Design the door of a robot's control box, 200 a year, for a dusty packing hall (IP54). The box is 450 mm wide and 870 mm high, with a 2 mm lip, 26 mm wide, round its open front. A foam seal, 20 mm wide and 6 mm thick, lies between lip and door and wants to be squeezed to 4 mm. The locks grip 8 mm, from the door's outer face to the lip's back.

Positions are from the box's centre, seen from outside. Locks of 22 mm: 176 left, 280 up and down. Hinge leaves, 14 mm wide and 30 mm high, lie on the door's right edge, their lower ends also 280 up and down. Filter units needing 177 mm square openings: on the centre line, 315 up and 295 down. Stop button of 22 mm: 90 right, 145 up. Brake-release panel: 60 left, 145 up, with a 122 x 42 mm opening and M4 weld nuts with 6 mm collars on 138 x 58 mm.

Lock grip sets the sheet: 8 mm less the 2 mm lip and the 4 mm foam leaves 2 mm. I use DC01, cut by laser with all openings and folded on four sides to a shallow tray, then painted. The flanges stiffen a sheet that has lost two large squares, and they lap 12 mm over the box, so dust has to turn a corner before it meets the foam. Only at the tray's four corners, where the folds leave notches of 4 x 4 mm, is its way straight, and there the foam alone stops it.

The tray measures 458 x 878 mm outside, which leaves 2 mm of air all round the box. Its flanges are 18 mm deep. The bend takes 4 mm of that, and the 14 mm left flat is what the hinge leaves need.

Lock and button holes are 22.4 mm. The flanges' free rim is chamfered 0.4 mm, because hands pull the door open by it.

CAD program (CadQuery, mm):

```python
"""Box cover."""

import cadquery as cq

EDGE_BREAK = 0.4
BASE_Y = 20
PED_D = 600
WELD_NUTS = {4: (9, 3.5, 6), 5: (10, 4, 7), 6: (11, 5, 8)}  # DIN 929: flats, height, hole
NUT_HOLE = {d: size[2] for d, size in WELD_NUTS.items()}
BOX_W = 450
BOX_D = 380
BOX_H = 870
BOX_T = 2
BOX_Z = 260
RAIL_T = 20
BOX_Y = BASE_Y + PED_D / 2 + RAIL_T
DOOR_GAP = 4
DOOR_FLANGE = 18
DOOR_Z = (415, 975)
LOCK_X = 176
STOP_BUTTON_AT = (-90, 840)
RELEASE_AT = (60, 840)
RELEASE = (150, 70)
VENT_Z = (400, 1010)
VENT_CUT = 177


def four(w, h, x=0.0, y=0.0):
    return [(x + a * w / 2, y + b * h / 2) for a, b in ((1, 1), (-1, 1), (-1, -1), (1, -1))]


def facing(y):
    """The plane at that y; sketches on it read (x, z), and its normal is -y."""
    return cq.Workplane("XZ", origin=(0, y, 0))


BOX_REAR = BOX_Y + BOX_D
RELEASE_SCREWS = four(RELEASE[0] - 12, RELEASE[1] - 12, *RELEASE_AT)
DOOR_Y, DOOR_LOCKS = BOX_REAR + DOOR_GAP + BOX_T, [(LOCK_X, z) for z in DOOR_Z]


def folded(plane, width, t, length):
    """Sheet of thickness t with a flange at each end of a flat of that width, bent with an inside radius of t, drawn out from a plane."""
    x, edge = width / 2 + 2 * t, DOOR_Y - DOOR_FLANGE
    return (
        cq.Workplane(plane)
        .moveTo(-x, edge)
        .lineTo(-x, DOOR_Y - 2 * t)
        .tangentArcPoint((-x + 2 * t, DOOR_Y), relative=False)
        .lineTo(x - 2 * t, DOOR_Y)
        .tangentArcPoint((x, DOOR_Y - 2 * t), relative=False)
        .lineTo(x, edge)
        .lineTo(x - t, edge)
        .lineTo(x - t, DOOR_Y - 2 * t)
        .tangentArcPoint((x - 2 * t, DOOR_Y - t), relative=False)
        .lineTo(-x + 2 * t, DOOR_Y - t)
        .tangentArcPoint((-x + t, DOOR_Y - 2 * t), relative=False)
        .lineTo(-x + t, edge)
        .close()
        .extrude(length)
    )


def make_box_cover():
    """A tray with four flanges."""
    upright = cq.Plane(origin=(0, 0, BOX_Z), xDir=(1, 0, 0), normal=(0, 0, 1))
    sideways = cq.Plane(origin=(BOX_W / 2, 0, BOX_Z + BOX_H / 2), xDir=(0, 0, 1), normal=(-1, 0, 0))
    vents = (
        facing(DOOR_Y)
        .pushPoints([(0, z) for z in VENT_Z])
        .rect(VENT_CUT, VENT_CUT)
        .extrude(BOX_T)
        .edges("|Y")
        .fillet(2)
    )
    release = (
        facing(DOOR_Y)
        .moveTo(*RELEASE_AT)
        .rect(RELEASE[0] - 28, RELEASE[1] - 28)
        .extrude(BOX_T)
        .edges("|Y")
        .fillet(2)
    )
    holes = (
        facing(DOOR_Y)
        .pushPoints([STOP_BUTTON_AT, *DOOR_LOCKS])
        .circle(22.4 / 2)
        .pushPoints(RELEASE_SCREWS)
        .circle(NUT_HOLE[4] / 2)
        .extrude(BOX_T)
    )
    return (
        folded(upright, BOX_W, BOX_T, BOX_H)
        .union(folded(sideways, BOX_H, BOX_T, BOX_W))
        .cut(vents)
        .cut(release)
        .cut(holes)
        .faces("<Y")
        .edges()
        .chamfer(EDGE_BREAK)
    )


result = make_box_cover()
```
